The day camera in a drone's turret looks out through a glass window, 44 mm across, set flush in a flat face. The window lies in a 44.6 mm seat, on a ledge that starts 39 mm across. We want a trim ring over its edge that hides the ledge and the glue, covers the gap to rain and grit, and throws no glare into the lens. It needs 60 pieces a year.

Work from the window's centre, on its outer face. The camera's view leaves the glass inside a 34 mm circle and widens by 30 degrees to each side; keep out of it. A second window, 48 mm across with a ring of its own, has its centre 63 mm away. The ring carries no load, but is out in sun and rain.

This ring covers a joint and must stay out of the picture, so it can be thin and glued on. Sintered PA12, dyed black, is dull enough not to glare and needs no tool.

The outside is 47 mm, which laps the face by 1.2 mm beyond the window's seat and closes the gap. The bore is 38 mm. It covers the outer 3 mm of the glass and hides the ledge, which starts at 39 mm.

At 2 mm thick the ring stays clear of the view: at its outer face the view has grown to 17 + 2 x tan 30 = 18.2 mm in radius, inside the 19 mm bore. A 1 mm chamfer opens the bore further at the front. A 0.6 mm chamfer takes the sharp edge off the outside.

The underside is flat and bonds to glass and face together. The second window's glass starts 39 mm from this centre, well outside the ring.

The model, in FreeCAD:

```python
"""Day bezel."""

import FreeCAD as App
import Part
from FreeCAD import Vector

DAY_D = 44
BEZEL_OUT = 1.5
BEZEL_IN = 3
BEZEL_T = 2


def outline(points):
    pts = [Vector(u, 0, v) for u, v in points]
    return Part.Face(Part.makePolygon(pts + pts[:1]))


def turned(profile):
    return outline(profile).revolve(Vector(0, 0, 0), Vector(0, 0, 1), 360)


d = DAY_D

out, inner = d / 2 + BEZEL_OUT, d / 2 - BEZEL_IN

result = turned([(inner, 0), (out, 0), (out, BEZEL_T - 0.6), (out - 0.6, BEZEL_T), (inner + 1, BEZEL_T), (inner, BEZEL_T - 1)])
Part.show(result)
```
